A guitar's two-coil pickup needs a floor that holds its parts and hangs it below a panel; 3,000 a year. In mm from the centre of its metal cover's top, y along the cover, the cover is 37 × 69 inside and is soldered to this part, and the magnet and coils rest 12.9 down. Two bobbins are held by 2.2 screws at x = ±8.85, y = ±20.4, six M3 pole screws pass at x = 8.85, 10.2 apart, and a cable leaves through a 4 mm grommet at (15, −31). M2.5 height screws come down from the panel, whose underside is 7 down, at y = ±39, into clinch nuts with 4.2 shanks and 1.5 heads; round each, a spring pressing with up to 5 N needs 14.5 of length. The part must not disturb the magnetic field.

Steel would draw off the magnet's field, so the plate is nickel silver: non-magnetic, and easy to solder to the cover. It is 1.2 mm thick, laser-cut and bent.

The flat is 36.9 × 68.9 mm, a close fit in the cover. The springs settle the rest of the shape. With 14.5 mm of spring and a 1.5 mm nut head below the panel, the screw seats must lie 23 mm under the cover's top, 10 mm lower than the flat. A leg 12 mm wide at each end therefore goes down just inside the cover's wall, then turns outward into a foot.

Reliefs beside each leg keep the bends from tearing the flat. The clinch nuts' 4.2 mm holes are drilled after bending, so that they line up with the height screws.

The pole screws have 3.4 mm clearance holes, so they can be turned without cutting into the plate.

CAD program (OpenSCAD, mm):

```openscad
// Humbucker baseplate. z = 0 is the panel's underside, 7 below the cover's top.

$fn = 96;

GLUE_PLAY = 0.1;
NOTCH_D = 2.4;
CLINCH_HOLE = 4.2;
HUM_W = 38;
HUM_L = 70;
HUM_TOP = 7;
HUM_T = 0.5;
HUM_CORNER = 3;
POLE_PITCH = 10.2;
POLE_X = 8.85;
HUM_SCREW_Y = 39;
BOBBIN_H = 9;
BAR_T = 3;
HUM_BASE_T = 1.2;
LEG_W = 12;
LEG_Z = -16;
BOBBIN_Z = HUM_TOP - HUM_T - 0.4 - BOBBIN_H;
BAR_Z = BOBBIN_Z - BAR_T;
POLES = [for (i = [0:5]) (i - 2.5) * POLE_PITCH];
LEAD_HOLE = [15, -31];
LEAD_HOLE_D = 4;
BOBBIN_SCREWS = [-2 * POLE_PITCH, 2 * POLE_PITCH];
M3_CLEAR = 3.4;
HUM_BASE_W = HUM_W - 2 * HUM_T - GLUE_PLAY;
HUM_BASE_L = HUM_L - 2 * HUM_T - GLUE_PLAY;
LEG_Y = (HUM_BASE_L - HUM_BASE_T) / 2 - 0.1;
RELIEF_Y = HUM_BASE_L / 2 - 3.5 * HUM_BASE_T;

// points of a quarter bend about c, from angle a to angle b
function bend(c, r, a, b) =
    let (n = $fn / 4)
    [for (i = [0:n]) let (t = a + (b - a) * i / n) c + r * [cos(t), sin(t)]];

// centres of the bends, [y, z]
TOP_BEND = [LEG_Y - 1.5 * HUM_BASE_T, BAR_Z - 2 * HUM_BASE_T];
FOOT_BEND = [LEG_Y + 1.5 * HUM_BASE_T, LEG_Z + HUM_BASE_T];

LEG_HALF = concat(
    bend(TOP_BEND, 2 * HUM_BASE_T, 90, 0),
    bend(FOOT_BEND, HUM_BASE_T, 180, 270),
    [
        [HUM_SCREW_Y + 5, LEG_Z],
        [HUM_SCREW_Y + 5, LEG_Z - HUM_BASE_T]
    ],
    bend(FOOT_BEND, 2 * HUM_BASE_T, 270, 180),
    bend(TOP_BEND, HUM_BASE_T, 0, 90)
);
LEG_OUTLINE = concat(
    LEG_HALF,
    [for (i = [len(LEG_HALF) - 1:-1:0]) [-LEG_HALF[i][0], LEG_HALF[i][1]]]
);

// The flat of the baseplate, with a relief at each side of each leg.
module hum_base_plan() {
    corner = HUM_CORNER - HUM_T;
    translate([0, 0, BAR_Z - HUM_BASE_T])
        linear_extrude(HUM_BASE_T)
            difference() {
                offset(r = corner)
                    offset(delta = -corner)
                        square([HUM_BASE_W, HUM_BASE_L], center = true);
                for (s = [-1, 1])
                    translate([0, s * (RELIEF_Y + 5)])
                        square([LEG_W + 3, 10], center = true);
            }
}

HUM_BASE_HOLES = concat(
    [for (y = POLES) [POLE_X, y, M3_CLEAR]],
    [for (x = [-POLE_X, POLE_X], y = BOBBIN_SCREWS) [x, y, NOTCH_D]],
    [[LEAD_HOLE[0], LEAD_HOLE[1], LEAD_HOLE_D]]
);

// the legs: a bent strip, inside radius one sheet thickness, outside radius two
module legs() {
    rotate([90, 0, 90])
        linear_extrude(LEG_W, center = true)
            polygon(LEG_OUTLINE);
}

difference() {
    union() {
        hum_base_plan();
        legs();
    }
    for (h = concat(HUM_BASE_HOLES, [for (y = [-HUM_SCREW_Y, HUM_SCREW_Y]) [0, y, CLINCH_HOLE]]))
        translate([h[0], h[1], 2 * LEG_Z])
            cylinder(h = -2 * LEG_Z, d = h[2]);
}
```
